One of two toothed blades that cut leaf vegetables by sliding against each other. Datum: drive pin axis, cutting face at z = 0, blade toward −x, teeth toward −y; millimetres, at mid-stroke.

- Stroke: 17 along x, while the other blade moves 17 the opposite way.
- Other blade: 28 teeth, 34 pitch, first at x = −52, tips at y = −29, roots at y = −9.
- Pin: 8 mm tail, fixed flush with the cutting face.
- Guides: seven 4.96 mm shoulders on y = 0, at x = −84, −234, −384, −534, −684, −834 and −959.
- A felt seal with an opening from y = −8.5 to 8.5 wipes both long edges; its far face is at x = −19. Teeth must not cut it.
- The tail passes through a channel 22 wide.
- Force: 100 N cutting, 541 N in a mid-stroke jam.
- 100 a year; heat treatment of long parts is too costly.

A metre-long blade would warp in hardening, so it is laser-cut from spring steel strip bought hard. Only the bevels and the rivet seat are ground.

The back is 18 mm wide, which presses 0.5 mm into the felt at each edge. The 28 teeth match the other blade's pitch but start at x = −35, half a pitch away, so the two strokes together sweep every gap. They are 14 mm wide at the root and 7 mm at the tip. At 2.5 mm thickness a 35° bevel is 3.6 mm wide, so the two bevels just meet at the tip.

Guide slots of 26 × 5.2 mm leave about 2 mm beyond the stroke at each end. At the rivet hole, 25 mm² of steel carries the 541 N jam at 22 MPa.

The first tooth's near flank comes up to the felt at one end of the stroke. It has no bevel, and a 1.5 mm root radius where the others have 5 mm.

The part in CadQuery (millimetres):

```python
"""Rear blade. The gullet beside its first tooth runs on the felt and cuts nothing, so it stays blunt."""

from math import atan2, cos, radians, tan
import cadquery as cq

ROD_CENTRES = 57
SLIP = 0.02
RIVET_D = 8
RIVET_HEAD_D = 9
RIVET_ROOT_R = 0.3
BLADE_L, BLADE_T, BACK_W, TAIL_L = 1000, 2.5, 18, 10
TOOTH_ROOT, TOOTH_TIP, TOOTH_H, TOOTH_PITCH, TOOTH_COUNT = 14, 7, 20, 34, 28
ROOT_R, BEVEL = 5, 35
REAR_TOOTH_X = -35  # first tooth, from the drive pin
RUN_OUT = 24  # span of the short gullet beside the first tooth
HEEL_R = 1.5  # root of the rear blade's first tooth, which comes up to the felt
SLOT_W, SLOT_L = 5.2, 26  # guide slots
GUIDE_X = -141
GUIDE_PITCH = 150
GUIDE_COUNT = 7
LAST_GUIDE_PITCH = 125
GUIDES = [GUIDE_X - min(k * GUIDE_PITCH, (GUIDE_COUNT - 2) * GUIDE_PITCH + LAST_GUIDE_PITCH) for k in range(GUIDE_COUNT)]

RIVET_CONE = (RIVET_HEAD_D - RIVET_D) / 2
FLANK = atan2((TOOTH_ROOT - TOOTH_TIP) / 2, TOOTH_H)
BEVEL_W = BLADE_T / tan(radians(BEVEL))


def gullet_outline(span, wider=0, root_r=ROOT_R):
    """The gap between two teeth, drawn on past their tips; wider gives it at the top of the bevel."""
    depth, side = TOOTH_H + BEVEL_W, TOOTH_ROOT / 2 - wider / cos(FLANK) + wider * tan(FLANK)
    top, mouth = wider - BACK_W / 2, side - (depth + wider) * tan(FLANK)
    points = [
        (mouth, top - wider - depth),
        (span - mouth, top - wider - depth),
        (span - side, top),
        (side, top),
    ]
    return cq.Sketch().polygon(points + points[:1]).vertices(">Y").fillet(root_r + wider).reset()


def gullet(span, bevel, root_r):
    """The cutter for one gullet, from the flat face to the bevelled one."""
    inner = gullet_outline(span, 0, root_r)
    outer = gullet_outline(span, bevel, root_r).moved(cq.Location(cq.Vector(0, 0, -BLADE_T)))
    return cq.Workplane("XY").placeSketch(inner, outer).loft(ruled=True)


# back, with the rivet bore
back = (
    cq.Workplane("XY")
    .moveTo(TAIL_L - BLADE_L / 2, 0)
    .rect(BLADE_L, BACK_W)
    .moveTo(0, 0)
    .circle((RIVET_D + SLIP) / 2)
    .extrude(-BLADE_T)
    .faces(">Z").edges("%CIRCLE").chamfer(RIVET_CONE - SLIP / 2)
    .faces("<Z").edges("%CIRCLE").chamfer(RIVET_ROOT_R)
)

# strip for the teeth
strip_l = (TOOTH_COUNT - 0.5) * TOOTH_PITCH + RUN_OUT / 2
strip = cq.Workplane(
    "XY", origin=(REAR_TOOTH_X + RUN_OUT / 2 - strip_l, -BACK_W / 2 - TOOTH_H, -BLADE_T)
).box(strip_l, TOOTH_H, BLADE_T, centered=False)

# guide slots
slots = (
    cq.Workplane("XY")
    .pushPoints([(x + ROD_CENTRES, 0) for x in GUIDES])
    .slot2D(SLOT_L, SLOT_W)
    .extrude(-BLADE_T)
)

blade = back.union(strip).cut(slots)

# gullets; neighbours overlap at the tooth tips, so every other one is cut at a time
blade = blade.cut(gullet(RUN_OUT, 0, HEEL_R).translate((REAR_TOOTH_X, 0, 0)))
other = gullet(TOOTH_PITCH, BEVEL_W, ROOT_R).val()
lefts = [(REAR_TOOTH_X - (k + 1) * TOOTH_PITCH, 0) for k in range(TOOTH_COUNT)]
for alternate in (lefts[0::2], lefts[1::2]):
    blade = blade.cut(cq.Workplane("XY").pushPoints(alternate).eachpoint(lambda loc: other.moved(loc)))

result = blade
```
